This shaft carries a boat's rudder blade and turns it. Heights are from the water line. Two plastic bushes for a 38 mm shaft sit at 5 to 35 mm and 393 to 423 mm, with a 38 mm lip seal just above. The tiller's hub, bore 38 mm, sits at 436 to 465 mm with a 12 mm cross pin, fore and aft, at mid-height. The blade hangs from -2 to -752 mm, with a 38.1 mm bore and two 12 mm cross pins, athwartships, at -282 and -382 mm. A 10 x 3 mm magnet must face an angle sensor whose nose is at 465 mm. Surfing at 8 knots loads the blade with 1.95 kN at mid-span; steering takes 200 N m. The lower half lives in sea water. Two a year.

Bending at the lower bush governs: 1.95 kN × 0.38 m = 740 N m, which is 138 MPa in a solid 38 mm bar. Stainless 316 carries that and stands sea water without a coating that the bushes would rub off. The 200 N m of torque adds only 19 MPa of shear.

I keep one diameter, 37.96 mm, over the whole 883 mm. The shaft then slides down into the blade and up through bushes, seal and tiller, and can be ground in one pass for the seal. Steps would only add stress raisers.

Torque passes through 12 mm cross holes, two for the blade and one for the tiller. The shaft ends at -420 mm, 32 mm below the last hole's edge, since the blade needs no core further down. The tiller's hole is turned by 90° from the others.

A pocket 3 mm deep in the top holds the magnet flush, about 1.8 mm from the sensor.

The part in FreeCAD (millimetres):

```python
"""Rudder stock."""

import FreeCAD as App
import Part
from FreeCAD import Vector

COVER_T = 3.04
RUDDER_PINS = (280, 380)
STOCK_D, STOCK_PLAY, STOCK_FOOT, STOCK_TOP, PIN_D = 38, 0.04, -420, 463, 12
TRUNK_FOOT = 5
BUSH_FLANGE = 3
SHELF_Z = 430
TILLER_T = 29
THRUST_T = 3
MAGNET_D = 10
MAGNET_H = 3


def chamfered(outline):
    """The (radius, z) points of an outline of (diameter, z) corners; a third number chamfers that corner."""
    points = []
    for k, (d, z, *size) in enumerate(outline):
        here = Vector(d / 2, 0, z)
        neighbours = [Vector(p[0] / 2, 0, p[1]) for p in (outline[k - 1], outline[(k + 1) % len(outline)])]
        points += [here + (other - here).normalize() * size[0] for other in neighbours] if size else [here]
    return points


def turned(*outline):
    """A body of revolution about z."""
    points = chamfered(outline)
    profile = Part.Face(Part.makePolygon(points + [points[0]]))
    return profile.revolve(Vector(0, 0, 0), Vector(0, 0, 1), 360)


TRUNK_TOP = SHELF_Z + 3
TILLER_Z = TRUNK_TOP + THRUST_T
BLADE_TOP = TRUNK_FOOT - BUSH_FLANGE - 1 - COVER_T
TILLER_PIN_Z = TILLER_Z + TILLER_T / 2
STOCK_BORES = [*(Part.makeCylinder(PIN_D / 2, STOCK_D + 6, Vector(0, -STOCK_D / 2, BLADE_TOP - z), Vector(0, 1, 0)) for z in RUDDER_PINS),
               Part.makeCylinder(PIN_D / 2, STOCK_D + 6, Vector(-STOCK_D / 2, 0, TILLER_PIN_Z), Vector(1, 0, 0))]
RUDDER_STOCK = ((0, STOCK_FOOT), (STOCK_D - STOCK_PLAY, STOCK_FOOT, 1), (STOCK_D - STOCK_PLAY, STOCK_TOP, 1), (MAGNET_D + 0.1, STOCK_TOP),
                (MAGNET_D + 0.1, STOCK_TOP - MAGNET_H), (0, STOCK_TOP - MAGNET_H))
blank = turned(*RUDDER_STOCK)

result = blank.cut(STOCK_BORES).removeSplitter()
Part.show(result)
```
